We need a housing that takes a motor's power leads from its top face to a rear-facing receptacle, 1,500 a year, proof against coolant.

Datum: the motor's flat top is y = 0, the housing's front edge z = 0, x = 0 over the shaft, z to the rear.

The motor has M5 threads at x = ±36, z = 5.5 and 23.5. Three leads of 3.2 mm rise through a window at x = ±13, z = 5.5 to 21.5. An earth terminal beside it reaches x = 21.5, z = 23 and y = 9, with a fourth lead.

The receptacle's centre is at x = -28.5, y = 44.5, on a face at z = 63. Its flange is 57.15 square, with M4 holes on a 44.45 square. Its back is 44 across, and its solder cups reach 11 in. Both joints take 1.5 mm rubber gaskets, 3 wide; the receptacle's is 53 outside.

Another plug rises behind z = 45, so keep x above 4.3 free there. Stay below y = 100.

The passage turns a corner and shifts sideways, so no plain steel core could be drawn out of it. I cast it in A356 in a gravity die over a sand core, with walls mostly 5 to 7 mm thick.

The foot is 85 x 35 x 8.5. Its mouth, 44 x 18.5, spans both the lead window and the earth terminal. From there a column rises, with its far side sloping in toward the head.

The head is 59 square at the die's parting and about 58 at the receptacle, so it backs the whole flange. It ends at x = 1, which leaves 3.3 mm to the neighbouring plug's space. Its 46 bore clears the receptacle's 44 back by 1 mm all round, and the top is at y = 74.

Both sealing faces are milled. Recesses 1.2 deep squeeze the gaskets by a fifth, while the screws close metal on metal.

The part in CadQuery (millimetres):

```python
"""Connector elbow."""

from math import radians, sin, tan
import cadquery as cq

STOCK = 1.5
DRAFT = 1
GASKET_GAP = 1.2
GASKET_W = 3
GASKET_PLAY = 0.25
PITCH = {2.5: 0.45, 3: 0.5, 4: 0.7, 5: 0.8, 6: 1, 8: 1.25}
TAP_DRILL = {2.5: 2.05, 3: 2.5, 4: 3.3, 5: 4.2, 6: 5, 8: 6.8}
CLEAR = {2.5: 2.7, 3: 3.4, 4: 4.5, 5: 5.5, 6: 6.6, 8: 9}
DRILL_POINT = 140
FOOT_W, FOOT_L, FOOT_T, FOOT_SEAT, FOOT_SPOT_D = 85, 35, 8.5, 7.7, 10
FOOT_SCREW_X = 36
FOOT_SCREW_Z = (5.5, 23.5)
COLUMN_HALF, SLOPE_TOP, ELBOW_H = 27, 66, 74
HEAD, HEAD_X, HEAD_FRONT, HEAD_BACK, HEAD_BLEND = 59, -28.5, 32, 63, 4
HEAD_Y, HEAD_NEAR, HEAD_FAR = ELBOW_H - HEAD / 2, HEAD_X - HEAD / 2, HEAD_X + HEAD / 2
ELBOW_WALL, DUCT_Z, HEAD_BORE = 5, (5.5, 24), 46
POWER_HOLES = 44.45
POWER_TAP = 10
POWER_GASKET = (47, 53)
POWER_RECESS = POWER_GASKET[1] + 2 * GASKET_PLAY


def square(side, x=0, y=0):
    return [(x + i * side / 2, y + j * side / 2) for i, j in ((1, 1), (-1, 1), (-1, -1), (1, -1))]


FOOT_POINTS = [(z, i * FOOT_SCREW_X) for i in (1, -1) for z in FOOT_SCREW_Z]


def corner_points(contour, k):
    """Where the radius at corner k of a contour begins, passes and ends."""
    before, here, after = (cq.Vector(*contour[i % len(contour)][:2]) for i in (k - 1, k, k + 1))
    back, on = (before - here).normalized(), (after - here).normalized()
    radius, half = contour[k][2], back.getAngle(on) / 2
    leg = radius / tan(half)
    middle = here + (back + on).normalized() * (radius / sin(half) - radius)
    return here + back * leg, middle, here + on * leg


def outline(contour, plane="XY", offset=0):
    """A closed contour of (x, y) or (x, y, corner radius), ready to extrude."""
    path = cq.Workplane(plane).workplane(offset=offset)
    for k, point in enumerate(contour):
        rounded = len(point) > 2
        if rounded:
            start, middle, end = corner_points(contour, k)
        else:
            start = cq.Vector(*point)
        path = path.lineTo(start.x, start.y) if k else path.moveTo(start.x, start.y)
        if rounded:
            path = path.threePointArc((middle.x, middle.y), (end.x, end.y))
    return path.close()


def drafted(contour, height):
    """A cast block that narrows from the parting plane at the rear edge of the foot."""
    base = outline(contour, offset=FOOT_L).val()
    end = base.offset2D(-abs(height) * tan(radians(DRAFT)), "intersection")[0]
    return cq.Workplane(obj=cq.Solid.makeLoft([base, end.moved(cq.Location((0, 0, height)))]))


def drill_depth(d, depth):
    """A tap's hole goes on under the thread."""
    return round(depth + 1.6 * PITCH[d] + 0.05, 1)


def tapped(d, depth):
    """A blind tapped hole from z = 0 down, with the drill's point."""
    drill, bottom = TAP_DRILL[d] / 2, -drill_depth(d, depth)
    return (
        cq.Workplane("XZ")
        .polyline([
            (0, 0), (d / 2, 0), (d / 2, -depth), (drill, -depth), (drill, bottom),
            (0, bottom - drill / tan(radians(DRILL_POINT / 2))),
        ])
        .close()
        .revolve(360, (0, 0, 0), (0, 1, 0))
    )


DUCT_HALF = COLUMN_HALF - ELBOW_WALL
POWER_POINTS = square(POWER_HOLES, HEAD_X, HEAD_Y)


def duct_recess(grown, depth):
    """A recess around the duct's mouth in the foot."""
    return (
        cq.Workplane("XZ", origin=(0, 0, sum(DUCT_Z) / 2))
        .rect(2 * (DUCT_HALF + grown), DUCT_Z[1] - DUCT_Z[0] + 2 * grown)
        .extrude(-depth)
        .edges("|Y")
        .fillet(2 + grown)
    )


def elbow_duct(prints=0):
    """The hollow from the foot to the head, with the core's prints beyond both mouths."""
    low, roof, far = -STOCK - prints, ELBOW_H - ELBOW_WALL, HEAD_FAR - ELBOW_WALL
    (front, mouth), back, wall = DUCT_Z, FOOT_L - ELBOW_WALL, HEAD_FRONT + ELBOW_WALL
    riser = (
        outline([
            (-DUCT_HALF, low), (DUCT_HALF, low), (DUCT_HALF, FOOT_T - 1, 8),
            (far, SLOPE_TOP - 1, 6), (far, roof, 2.5), (-DUCT_HALF, roof, 3),
        ], offset=front)
        .extrude(back - front)
        .faces("|Z")
        .edges("not <Y")
        .fillet(2)
        .cut(outline([(low, mouth), (3, mouth), (FOOT_T + 3, back), (low, back)], "YZ").extrude(FOOT_W, both=True))
    )
    return (
        cq.Workplane("XY", origin=(HEAD_X, HEAD_Y, mouth))
        .circle(HEAD_BORE / 2)
        .extrude(HEAD_BACK + STOCK + prints - mouth)
        .cut(
            outline([(HEAD_NEAR, mouth), (-DUCT_HALF, mouth), (-DUCT_HALF, wall, 6), (HEAD_NEAR, wall)], "XZ")
            .extrude(-ELBOW_H)
        )
        .union(riser)
    )


def elbow_solid():
    """The elbow's outer shape as cast; the die parts at the rear edge of the foot."""
    half, chin, sole = FOOT_W / 2, ELBOW_H - HEAD, -STOCK - 0.3
    top = [(half, sole), (half, FOOT_T, 1.5), (COLUMN_HALF + 1, FOOT_T, 2), (HEAD_FAR, SLOPE_TOP, 5), (HEAD_FAR, ELBOW_H, 1.5)]
    column = (
        drafted([*top, (-COLUMN_HALF, ELBOW_H), (-COLUMN_HALF, FOOT_T, 2), (-half, FOOT_T, 1.5), (-half, sole)], -FOOT_L)
        .faces("<Z")
        .edges()
        .chamfer(0.6)
    )
    # The head's front wall: rounded at its edge, blended into the column and carried down to the foot
    blend, flank = HEAD_FRONT - HEAD_BLEND - 1, -COLUMN_HALF + 0.25
    cheek = (
        outline([
            (HEAD_NEAR, FOOT_L), (HEAD_NEAR + 0.1, HEAD_FRONT, 2.5), (flank, HEAD_FRONT, HEAD_BLEND),
            (flank, blend), (flank + 3, blend), (flank + 3, FOOT_L),
        ], "XZ")
        .extrude(-(ELBOW_H + 1))
        .intersect(drafted([
            (0, ELBOW_H), (HEAD_NEAR, ELBOW_H, 1.5), (HEAD_NEAR, chin, 1.5),
            (-half, chin, 2), (-half, FOOT_T / 2), (0, FOOT_T / 2),
        ], blend - FOOT_L))
    )
    head = drafted([(x, y, 1.5) for x, y in square(HEAD, HEAD_X, HEAD_Y)], HEAD_BACK + STOCK - FOOT_L)
    return column.union(cheek).union(head)


# The casting, machined flat at the foot and at the head
machined = (
    cq.Workplane("XY", origin=(0, ELBOW_H, HEAD_BACK))
    .rect(4 * FOOT_W, 2 * ELBOW_H)
    .extrude(-2 * HEAD_BACK)
)
elbow = elbow_solid().cut(elbow_duct(1)).intersect(machined)

# Recesses for both gaskets
elbow = elbow.cut(duct_recess(GASKET_W + GASKET_PLAY, GASKET_GAP))
elbow = elbow.cut(
    cq.Workplane("XY", origin=(HEAD_X, HEAD_Y, HEAD_BACK)).circle(POWER_RECESS / 2).extrude(-GASKET_GAP)
)

elbow = (
    elbow.copyWorkplane(cq.Workplane("ZX", origin=(0, FOOT_T + 1, 0)))
    .pushPoints(FOOT_POINTS)
    .cboreHole(CLEAR[5], FOOT_SPOT_D, FOOT_T + 1 - FOOT_SEAT, depth=2 * FOOT_T)
)

power_tap = tapped(4, POWER_TAP)
for x, y in POWER_POINTS:
    elbow = elbow.cut(power_tap.translate((x, y, HEAD_BACK)))

result = elbow
```
